- Keeps a toy car's front axle from sliding so far that a wheel rubs on the frame.
- The axle is plain steel wire, 1.974 to 2.000 mm thick, and turns in 2.2 mm holes in two plates whose inner faces are 10 mm apart.
- The collar sits at the axle's middle, between the plates, and turns with it.
- The wheels' backs are 21 mm from the axle's middle, and the plates' outer faces 7 mm from the car's. A float of up to 5 mm each way is acceptable.
- A child holds it in the frame and pushes the axle through by hand, without looking which way round it is.
- 10,000 a year.

This only has to be a ring that is larger than the 2.2 mm holes and stays put on the wire. I mould it in polypropylene, 5.5 mm across, which fingers can still hold between the plates.

At 1.8 mm wide it lets the axle float 4.1 mm each way, inside the 5 mm allowed. The wheels then stay 9.9 mm clear of the plates.

The bore is 1.9 mm. Both mouths have a 0.3 mm lead-in, so the axle can enter from either side, and 1.2 mm is left to grip. That short grip keeps the push light. Even a bore 0.032 mm over size is 0.042 mm tight on the thinnest wire. One face is flat, where the tool parts, and the edge of the other is rounded by 0.3 mm.

The part in FreeCAD (millimetres):

```python
"""Collar."""

import FreeCAD as App
import Part
from FreeCAD import Vector

PRESS_BORE = 1.9  # in polypropylene, 0.1 tight on the shafts
LEAD_IN = 0.3  # at the mouth of every press bore
COLLAR_D, COLLAR_W = 5.5, 1.8

collar = Part.makeCylinder(COLLAR_D / 2, COLLAR_W)
top_edges = [e for e in collar.Edges if e.CenterOfMass.z > COLLAR_W - 1e-4]
collar = collar.makeFillet(LEAD_IN, top_edges)

# the bore, with a lead-in at each end
r = PRESS_BORE / 2
collar = collar.cut(Part.makeCylinder(r, COLLAR_W))
collar = collar.cut(Part.makeCone(r + LEAD_IN, r, LEAD_IN))
collar = collar.cut(Part.makeCone(r, r + LEAD_IN, LEAD_IN, Vector(0, 0, COLLAR_W - LEAD_IN)))

result = collar.removeSplitter()
Part.show(result)
```
